A welding torch is raised and lowered by an M8 screw, turned by a T handle on top of a tubular column. This cap closes the column and holds the screw in place. Datum: the column's top face, z up.

- Column: 25 mm outside, 19 mm bore.
- The screw passes through and turns by hand. A lock nut below the cap (13 mm hexagon, 9.2 mm high) and the handle's 18 mm hub above it take the thrust. Both can be set anywhere along the screw.
- The lifted parts rise to 20 mm below the column's top, and the nut must stay clear of them.
- Thrust: 50 N down in use, either way when the slide sticks.
- Dust and rain; no regular greasing. 30 a year.

The cap is a thrust bearing for a hand screw, rubbed by a steel nut on one side and the handle on the other. Brass C360 runs against both without grease and turns easily from bar.

A spigot of 18.94 mm goes 6 mm into the 19 mm bore, a close fit that centres the screw and gives the adhesive an area to hold. With the 9.2 mm nut below, that uses a little over 15 of the 20 mm, so the lifted parts stay clear. A rim 4 mm thick and as wide as the column rests on its end, so the downward load goes straight into the tube and not through the glue.

The bore is 8.1 mm over the full 10 mm, which guides the screw without binding on its thread. The top edge is chamfered 0.5 mm for the hand, and the spigot's end likewise to start it in the tube.

The part in OpenSCAD (millimetres):

```openscad
// Column cap.

$fn = 96;

COLUMN_D = 25;
COLUMN_BORE = 19;

HOLE_D = 8.1;
SPIGOT_D = COLUMN_BORE - 0.06;
SPIGOT_H = 6;
HEAD_H = 4;
CHAMFER = 0.5;

module cap() {
    rotate_extrude()
        polygon([
            [HOLE_D / 2, -SPIGOT_H],
            [SPIGOT_D / 2 - CHAMFER, -SPIGOT_H],
            [SPIGOT_D / 2, -SPIGOT_H + CHAMFER],
            [SPIGOT_D / 2, 0],
            [COLUMN_D / 2, 0],
            [COLUMN_D / 2, HEAD_H - CHAMFER],
            [COLUMN_D / 2 - CHAMFER, HEAD_H],
            [HOLE_D / 2, HEAD_H]
        ]);
}

cap();
```
